Behind the flat front plate of a kettle's whistle there has to be a chamber that makes the steam sing at 1 to 2 kW of heating. Take the plate's front as datum: it has three 4.2 mm jets on a 17 mm circle, is 0.4 mm thick, and can be folded over an edge up to 27.8 mm across; a soft washer of 12 mm diameter backs the chamber 7 mm behind the datum, a fixed 6 mm post runs through the middle, and the cap around it narrows to a bore of 26 mm. The whistle must be able to tilt about 3° on that post to settle on the spout, and it takes the blow each time the sprung cap snaps shut. Yearly need: 30,000.

The plate's jets should cross the chamber and meet a second set of holes, so I repeat them here: three of 4.2 mm on the same 17 mm circle, in line. That circle also suits the neighbours. The holes start 6.4 mm from the centre, just outside the washer, and end before the corner radius begins.

The back face lies 7 mm behind the plate's front, against the washer, which leaves a chamber 5.8 mm deep.

I draw it from 304 stainless, because wet steam would rust anything plain. The sheet is 0.8 mm, since this piece passes the closing blow from the plate to the washer. The body is 25 mm across, so it can tilt inside the 26 mm bore, and the corner radius is 1.6 mm outside.

A flat brim of 27.8 mm lies on the plate, ready for the fold. The middle hole is 6.4 mm on the 6 mm post, which allows the tilt.

The model, in OpenSCAD:

```openscad
// Whistle cup. The whistle's chamber; its brim lies on the plate.

$fn = 96;

FOIL = 0.4;  // the plate's thickness
WHISTLE_D = 25;
WHISTLE_H = 7;
WHISTLE_R = 1.6;
PLATE_D = 29.4;
CUP_T = 0.8;  // bears the blow when the cap snaps shut
JETS = 3;
JET_D = 4.2;
JET_X = 8.5;
WHISTLE_BORE = 6.4;
SEAM_R = FOIL + CUP_T / 2;
EPS = 0.01;

function arc(centre, r, from, to, steps = $fn / 4) = [
    for (i = [0 : steps])
        let (a = from + (to - from) * i / steps)
        centre + r * [cos(a), sin(a)]
];

module cup_shell(brim_d) {
    inner_r = WHISTLE_R - CUP_T;
    brim_r = CUP_T + FOIL;
    top_centre = [WHISTLE_D / 2 - WHISTLE_R, WHISTLE_H - WHISTLE_R];
    brim_centre = [WHISTLE_D / 2 + FOIL, CUP_T + 2 * FOIL];

    rotate_extrude()
        polygon(concat(
            [[0, WHISTLE_H - CUP_T]],
            arc(top_centre, inner_r, 90, 0),
            arc(brim_centre, brim_r, 180, 270),
            [[brim_d / 2, FOIL], [brim_d / 2, FOIL + CUP_T]],
            arc(brim_centre, FOIL, 270, 180),
            arc(top_centre, WHISTLE_R, 0, 90),
            [[0, WHISTLE_H]]
        ));
}

module top_hole(d) {
    translate([0, 0, WHISTLE_H - CUP_T - EPS])
        cylinder(d = d, h = CUP_T + 2 * EPS);
}

difference() {
    cup_shell(PLATE_D - 2 * SEAM_R);

    top_hole(WHISTLE_BORE);
    for (i = [0 : JETS - 1])
        rotate(i * 360 / JETS)
            translate([JET_X, 0, 0])
                top_hole(JET_D);
}
```
